Each of two camera housings on a robot's tilting head needs shade, so that the sun doesn't heat the camera or shine across its window.

- Housing: 80 mm wide, 92 mm high, 132 mm long, with corners of 10 mm. Its front bezel adds 7.8 mm. The larger of the two windows, 46 mm across, lies flush in its bezel, 8 mm below the housing's centre.
- Datum: the housing's centre, which is also the tilt axis.
- Mount: a flat seat along the roof, 16 mm wide and 48 mm above the datum, with M3 threads 40 mm ahead of and behind the middle.
- The side away from the head faces the open; the other faces the head's case.
- The head tilts from 30 degrees down to 90 up, over a mast cap 106 mm below the axis.
- The two housings are alike, one turned end for end on the other side.
- Wind, rain, passing hands. 120 a year.

Shade works best with air behind it, so the shield touches the housing only at the seat. Elsewhere there are 2 mm over the roof and 6 mm beside the outer wall.

It is one strip of 1.5 mm 5052-H32 with a single bend, laser-cut, folded, tumbled and powder coated. The roof covers the housing to within 4 mm of its inner wall. The open side gets a flap 34 mm deep, while the head's case already shades the other.

The flap is 162 mm long, 15 mm more than the housing at each end. The roof reaches 39 mm farther ahead, 201 mm in all, and passes the front bezel by 46 mm. It is 64 mm wide there, so that the cut beside it stays 3 mm clear of the bend.

At the back its farthest corner is √(81² + 49.5²) = 95 mm from the tilt axis, so it clears the mast cap at every angle. At the front that is √(120² + 49.5²) = 130 mm, but the front dips only 30 degrees: the roof's edge then lies 120 × sin 30° − 48 × cos 30° = 18 mm below the axis, and the cap 106 mm. The bend's inside radius is 10 mm, like the housing's corner. The free corners are rounded to 5, 8 and 10 mm for hands.

A roof no longer than the flap passes the bezel by 7 mm, too few to shade the window. The roof lies 48 + 8 + 23 = 79 mm above the glass's lower edge, so with 7 mm all of the glass is in shade only when the sun stands more than atan(79 / 7.2) = 85 degrees above the line of sight; at 60 degrees none of it is. With 79 / tan 60° = 46 mm, all of it is in shade from 60 degrees up while the sun stands straight ahead. A lower sun still reaches the glass, and below atan(33 / 46) = 36 degrees it reaches all of it. A sun off to one side can also reach part of it, as the roof ahead is only 28 − 23 = 5 mm wider than the glass on the open side and 36 − 23 = 13 mm on the other.

The same length at the back would strike the mast cap at 90 up, so the shield comes in a left and a right hand, 60 a year of each, from one blank folded either way. The wrong hand fits the same threads with its long end at the back, so the fitter checks that the long end stands over the window. The model below is the left hand; `make_sun_shield(1)` gives the right.

The model, in build123d:

```python
"""Sun shield."""

import math
from functools import cache
from build123d import *

CLEAR = {2.5: 2.9, 3: 3.4, 4: 4.5, 5: 5.5, 6: 6.6, 8: 9}
POD = (80, 92)
POD_R = 10
SHIELD_L = 162
SHIELD_AHEAD = (39, 64)  # how far the roof passes the flap ahead, and its width there
SHIELD_T = 1.5
SHIELD_DOWN = 34
SHIELD_SCREW = 40
SHIELD_OUT = 6
SHIELD_SEAT = (16, 2)
HANG = (Align.CENTER, Align.CENTER, Align.MAX)
BOTH = (-1, 1)


def blend(before, corner, after):
    """Start, middle and end of the arc that rounds a corner (x, y, radius)."""
    p = Vector(*corner[:2])
    u, v = ((Vector(*q[:2]) - p).normalized() for q in (before, after))
    half = math.radians(u.get_angle(v)) / 2
    reach = corner[2] / math.tan(half)
    return p + u * reach, p + (u + v).normalized() * corner[2] * (1 / math.sin(half) - 1), p + v * reach


def outline(*corners):
    """A face through corners (x, y), or (x, y, radius) where they are round."""
    if sum(a[0] * b[1] - a[1] * b[0] for a, b in zip(corners, corners[1:] + corners[:1])) < 0:
        corners = corners[::-1]
    runs = [blend(corners[k - 1], c, corners[(k + 1) % len(corners)]) if len(c) > 2 else (Vector(*c),) for k, c in enumerate(corners)]
    edges = []
    for run, following in zip(runs, runs[1:] + runs[:1]):
        if len(run) > 1:
            edges.append(Edge.make_three_point_arc(*run))
        if (run[-1] - following[0]).length > 1e-6:
            edges.append(Edge.make_line(run[-1], following[0]))
    return Face(Wire(edges))


def turn_at(line, k):
    """1 where the line turns left, -1 where it turns right."""
    a, b, c = line[k - 1:k + 2]
    return math.copysign(1, (b[0] - a[0]) * (c[1] - b[1]) - (b[1] - a[1]) * (c[0] - b[0]))


def beside(line, by):
    """The parallel to an open line, on its left."""
    ways = [(Vector(*b[:2]) - Vector(*a[:2])).normalized() for a, b in zip(line, line[1:])]
    lefts = [Vector(-w.Y, w.X) for w in ways]
    out = []
    for k, corner in enumerate(line):
        a, b = lefts[max(k - 1, 0)], lefts[min(k, len(lefts) - 1)]
        p = Vector(*corner[:2]) + (a + b) * (by / (1 + a.dot(b)))
        out.append((p.X, p.Y, corner[2] - by * turn_at(line, k)) if len(corner) > 2 else (p.X, p.Y))
    return out


def strip(line, thick):
    """The section of a sheet that lies on the left of the line."""
    return outline(*line, *beside(line, thick)[::-1])


def folded(line, thick, radius):
    """The same with one inside radius at every corner."""
    bends = [(*line[k], radius + abs(thick) * (turn_at(line, k) * thick > 0)) for k in range(1, len(line) - 1)]
    return strip([line[0], *bends, line[-1]], thick)


def drill(places, d, depth):
    with Locations(*places):
        Cylinder(d / 2, depth, align=HANG, mode=Mode.SUBTRACT)


SHIELD_SCREWS = [Pos(s * SHIELD_SCREW, 0, POD[1] / 2 + SHIELD_SEAT[1] + SHIELD_T) for s in BOTH]


@cache
def make_sun_shield(front=-1):  # -1: left hand, its front at -x; 1: right hand, its front at +x
    y, z = POD[0] / 2, POD[1] / 2 + SHIELD_SEAT[1]
    with BuildPart() as shield:
        extrude(Plane.YZ * folded([(-y - SHIELD_OUT, z - SHIELD_DOWN), (-y - SHIELD_OUT, z), (y - 4, z)], SHIELD_T, POD_R), SHIELD_L / 2, both=True)
        with Locations((front * SHIELD_L / 2, y - 4 - SHIELD_AHEAD[1] / 2, z + SHIELD_T)):
            Box(2 * SHIELD_AHEAD[0], SHIELD_AHEAD[1], SHIELD_T, align=HANG)  # shades the window
        fillet(shield.edges().filter_by(Axis.Y).group_by(Axis.Z)[0], 10)
        fillet(shield.edges().filter_by(Axis.Z).group_by(Axis.Y)[-2], 5)
        fillet(shield.edges().filter_by(Axis.Z).group_by(Axis.Y)[-1], 8)
        drill(SHIELD_SCREWS, CLEAR[3], SHIELD_T)
    return shield.part


result = make_sun_shield()
```
